Two equal gears turn a toy robot's drive from an upright axle to a level one, 1:1. One design must serve both places, and a child pushes it on by hand.

Measure from the point where the two axes cross. Each axle is a cross, 7.8 mm over the tips with 2.2 mm webs, and ends 8 mm from that point. The upright one has four small lugs at 13 mm for the gear to sit on, one in line with each web, with free space between them. When the webs of one axle stand square to the plane of both axes, those of the other stand at 45°.

Side walls lie 12.4 mm from the axis, and a wall crosses behind the level gear at 13.2 mm, with an 8.05 mm hole for its axle. Torque is up to 0.087 N m at 40 rpm, dry. Kit gears are of module 1. Make 120,000 a year.

With 20 teeth of module 1 the gear is at most 22 mm across and fits between the walls. The tooth count also settles the timing: 45° is two and a half pitches. With a tooth gap on each web, two equal gears therefore meet tooth to gap.

The teeth taper from 10 mm down to 7 mm from the crossing point. At the mean radius of 8.5 mm, 0.087 N m makes 10 N, about 9 MPa on a 4.2 mm face. Acetal carries that dry, and at 40 rpm I accept it on itself.

The cross bore is 0.05 mm under the axle, so it grips but still goes on by hand. The hub ends at 13 mm, on the lugs. From behind, the body is cored round the hub to keep the walls even. All teeth and the bore come from one mould half, and the gate's mark sits on the hub between two lugs. The level gear has no lugs and only 0.2 mm to the wall behind it, so the gate lies 3 mm from the axis, midway between two webs, where its mark turns inside the wall's 8.05 mm hole.

The part in CadQuery (millimetres):

```python
"""Bevel gear. A mitre gear whose cones meet at the origin; it lies below, with a tooth gap on each web of the cross."""

from math import acos, cos, pi, radians, sin, tan
import cadquery as cq

SOCKET_BOSS_D = 10.4
GRIP = 0.05  # interference of the gear on its axle, to which the cavity is tuned
CROSS_D, CROSS_WEB = 7.8, 2.2  # cross axle, over its tips and across a web
MODULE = 1
PRESSURE_ANGLE = 20
DRAFT = 0.6
BEVEL_TEETH = 20
BEVEL_NOSE, BEVEL_BACK, BEVEL_HUB = 7, 12.2, 13  # from the point where the two axes meet


def polar(radius, angle):
    return radius * cos(angle), radius * sin(angle)


def boss(d, z0, z1, draft=DRAFT):
    """A round boss or core from z0 to z1, narrowing by the draft to d at its tip."""
    h = abs(z1 - z0)
    cone = cq.Solid.makeCone(d / 2 + h * tan(radians(draft)), d / 2, h, cq.Vector(0, 0, z0), cq.Vector(0, 0, z1 - z0))
    return cq.Workplane(obj=cone)


def cross(z0, z1, play=0):
    """The building system's cross axle from z0 to z1, or with play its hole."""
    plane = cq.Workplane("XY", origin=(0, 0, z0))
    web = plane.rect(CROSS_D + 2, CROSS_WEB + play).extrude(z1 - z0)
    tips = cq.Workplane("XY", origin=(0, 0, z0)).circle((CROSS_D + play) / 2).extrude(z1 - z0)
    return web.union(web.rotate((0, 0, 0), (0, 0, 1), 90)).intersect(tips)


def flank(module, teeth, backlash=0):
    """An involute flank from root to tip, as points (radius, half the tooth's angle)."""
    pressure, pitch = radians(PRESSURE_ANGLE), module * teeth / 2
    base, root, tip = pitch * cos(pressure), pitch - module * 1.25, pitch + module
    involute = lambda angle: tan(angle) - angle
    half = (pi / 2 - backlash / module) / teeth + involute(pressure)
    radii = [root, base, (base + tip) / 2, tip]
    return [(r, half - involute(acos(min(base / r, 1)))) for r in radii]


def toothed(side, teeth, z, phase=0):
    """A gear's outline at z from one flank; a tooth points along x, turned by phase pitches."""
    step = 2 * pi / teeth
    (root, root_half), tip = side[0], side[-1][0]
    outline = cq.Workplane("XY", origin=(0, 0, z)).moveTo(*polar(root, phase * step - root_half))
    for k in range(teeth):
        at = (k + phase) * step
        rising, falling = ([polar(r, at + way * half) for r, half in side] for way in (-1, 1))
        outline = (
            outline.lineTo(*rising[1])
            .threePointArc(rising[2], rising[3])
            .threePointArc(polar(tip, at), falling[3])
            .threePointArc(falling[2], falling[1])
            .lineTo(*falling[0])
            .threePointArc(polar(root, at + step / 2), polar(root, at + step - root_half))
        )
    return outline.close()


pitch, cone = MODULE * BEVEL_TEETH / 2, cos(radians(45))
back_cone = flank(MODULE, BEVEL_TEETH / cone, 0.14)
side = [(r * cone * pitch / (2 * pitch - r * cone), half / cone) for r, half in back_cone]
heel = toothed(side, BEVEL_TEETH, -pitch, 0.5)
toe = toothed([(r * BEVEL_NOSE / pitch, half) for r, half in side], BEVEL_TEETH, -BEVEL_NOSE, 0.5)

teeth = cq.Workplane(obj=cq.Solid.makeLoft([heel.val(), toe.val()], True))
result = (
    teeth.union(heel.extrude(pitch - BEVEL_BACK))
    .intersect(cq.Workplane("XY").circle(pitch + MODULE).extrude(2 * pitch, both=True))
    .union(boss(13.4, -pitch, -BEVEL_NOSE))  # ring round the recess
    .cut(boss(11.6, -BEVEL_NOSE, -BEVEL_NOSE - 1, draft=5))
    .cut(boss(14, -BEVEL_BACK, -pitch, draft=3))  # cored from behind
    .union(boss(SOCKET_BOSS_D, -pitch, -BEVEL_HUB))
    .cut(cross(-BEVEL_HUB, 0, -GRIP))
)
```
